Each disc brush of a floor scrubber pushes up onto a driven hub without tools, and a magnet holds it there. The hub turns the brush and carries the magnet.

Heights are from the hub's underside.

- Shaft: 14 mm, ending 7.5 mm up, with an M5 thread in its end and a 20 mm shoulder 27 mm up. Its key is 5 × 5 × 14 mm, centred 17 mm up.
- Magnet: 32 mm across, 7 mm thick, screwed to the shaft's end, its face level with the underside.
- Brush: a hexagonal socket, 40.4 mm across flats and 14 mm deep.
- A fixed plate starts 18.5 mm up; the hole round the shaft narrows to 25 mm.
- Torque: 3.5 N m steady, 8 N m peak.
- Water and detergent.
- 900 a year.

The brush's socket suggests the stock: hexagon bar, 40 mm across flats, in 6061-T6, which resists water and neutral detergent and is light. Alkaline cleaners, from about pH 9 up, eat into it, and floors are often washed with them, so the bar must change to stainless steel 304. That adds about 95 g to each hub. Only the boss, the bores and the keyway remain to be cut.

The hexagon is 16 mm high, so it fills the 14 mm socket and stays 2.5 mm under the fixed plate. Above it a 24 mm boss passes the 25 mm hole and meets the shaft's shoulder at 27 mm.

A recess 32.2 mm wide and 7 mm deep takes the magnet. The shaft ends 0.5 mm above it, so the magnet's screw clamps the hub against the shoulder.

The 5 mm keyway runs right through, so it can be broached. It leaves 2.4 mm of wall in the boss at its corners. At 8 N m the key pushes with 1,140 N on about 18 mm², or 63 MPa.

The model, in build123d:

```python
"""Brush hub."""

from build123d import *

HUB_AF, HUB_H, HUB_BOSS, BRUSH_SHAFT_D, MAGNET_D, MAGNET_T = 40, 16, (24, 27), 14, 32, 7
HUB_KEY = (5, 14, 3, 55)  # DIN 6885 A: width, length, depth in the shaft, height of its middle over the floor (the hub's underside is at 38)
ON = (Align.CENTER, Align.CENTER, Align.MIN)
SUBTRACT = Mode.SUBTRACT
HUB_BORE, MAGNET_SEAT = BRUSH_SHAFT_D + 0.03, MAGNET_D + 0.2
HUB_KEYWAY = BRUSH_SHAFT_D / 2 + 2.3

with BuildPart() as hub:
    with BuildSketch():
        RegularPolygon(HUB_AF / 2, 6, major_radius=False)
    extrude(amount=HUB_H)
    Cylinder(HUB_BOSS[0] / 2, HUB_BOSS[1], align=ON)
    Cylinder(HUB_BORE / 2, HUB_BOSS[1], align=ON, mode=SUBTRACT)
    Cylinder(MAGNET_SEAT / 2, MAGNET_T, align=ON, mode=SUBTRACT)
    Box(HUB_KEYWAY, HUB_KEY[0], HUB_BOSS[1], align=(Align.MIN, Align.CENTER, Align.MIN), mode=SUBTRACT)

result = hub.part
```
